Each digit of an air-driven glove can be shut off by a small hand-turned valve in its hose, and this is the valve's housing: five a glove, 150,000 a year. From the crossing of hose axis and plug axis, hoses of 4 mm bore arrive from both sides, and a rubber liner, 7.2 mm round with two flats 6.6 mm apart, reaches 3.2 mm up and down. The plug's 5 mm stem passes through the liner; its handle begins 6.6 mm above the crossing, two lugs under the handle (9.3 mm across, 2 mm wide, 2.2 mm deep) must be stopped after a quarter turn, and its prongs spring out 6.6 mm below. The next valve is 17.5 mm to the side, and pressure runs from −65 to 150 kPa.

The housing must hold the rubber still, stop the plug at open and shut, and grip two hoses. Acetal suits the rubbing lugs and the snapping prongs.

- **Body:** a post 9.6 mm across and 13 mm tall, which leaves 7.9 mm between neighbours.
- **Liner seat:** it has the liner's two flats, so the rubber can't turn with the plug. The wall round it is about 1.1 mm at its thinnest. The seat is open at the top and ends on a floor 3.3 mm thick.
- **Floor:** a 5.3 mm hole lets the prongs through, and they catch under its rim.
- **Stops:** two quarters of the top rim are sunk by 2.3 mm. The lugs swing in them and meet the standing quarters at each end.
- **Hoses:** a barb on each side with a 4.9 mm crest and a straight 2.5 mm passage.

The mould parts through the barbs. A pin forms the seat, and two slides form the passage, each ending against that pin.

CAD program (build123d, mm):

```python
"""Valve body."""

from build123d import *

HOSE_BORE = 4
HOSE_PASSAGE = 2.5
BARB_L = 6
VALVE_D = 9.6
VALVE_H = 13
VALVE_ARM = 5.5
VALVE_BORE = 7.2
VALVE_FLATS = 6.6
LINER_H = 6.4
STEM_D = 5
LUG_W = 2
LUG_H = 2.3


def outline(corners):
    """A face through corners (x, y) or (x, y, radius)."""
    with BuildSketch() as face:
        with BuildLine():
            Polyline(*[c[:2] for c in corners], close=True)
        make_face()
        for x, y, *radius in corners:
            if radius:
                fillet(face.vertices().sort_by_distance((x, y, 0))[0], radius[0])
    return face.sketch


def barb(start, bore, shoulder_from=None):
    """A hose barb along +x for a hose of that bore, as a half section; its shoulder may reach back to shoulder_from."""
    r = bore / 2
    back = [(start, 0)] if shoulder_from is None else [(shoulder_from, 0), (shoulder_from, r + 0.8), (start, r + 0.8)]
    return outline([*back, (start, r + 0.2), (start + 2.5, r + 0.2), (start + 2.5, r + 0.45), (start + BARB_L, r + 0.08), (start + BARB_L, 0)])


def nipple(start, bore, shoulder_from=None):
    with BuildPart() as part:
        revolve(barb(start, bore, shoulder_from), Axis.X)
    return part.part


def liner_plan(outset, z):
    """The liner's seat; two flats keep it from turning with the plug."""
    with BuildSketch(Plane.XY.offset(z)) as plan:
        Circle(VALVE_BORE / 2 + outset)
        Rectangle(VALVE_D, VALVE_FLATS + 2 * outset, mode=Mode.INTERSECT)
    return plan.sketch


with BuildPart() as part:
    with BuildSketch():
        Circle(VALVE_D / 2)
    extrude(amount=VALVE_H / 2, both=True, taper=1)
    with Locations(Rot(0, 0, 0), Rot(0, 0, 180)):
        add(nipple(VALVE_ARM, HOSE_BORE, 0))
    Cylinder(HOSE_PASSAGE / 2, 2 * (VALVE_ARM + BARB_L), rotation=(0, 90, 0), mode=Mode.SUBTRACT)
    # the liner's seat, the hole for the plug's prongs, and two sunk quarters of the rim for its lugs
    extrude(liner_plan(0, -LINER_H / 2), VALVE_H, mode=Mode.SUBTRACT)
    Cylinder(STEM_D / 2 + 0.15, VALVE_H, mode=Mode.SUBTRACT)
    with Locations(*[Rot(0, 0, turn) * Pos(-LUG_W / 2, -LUG_W / 2, VALVE_H / 2 - LUG_H) for turn in (-90, 90)]):
        Box(VALVE_D, VALVE_D, LUG_H, align=Align.MIN, mode=Mode.SUBTRACT)

result = part.part
```
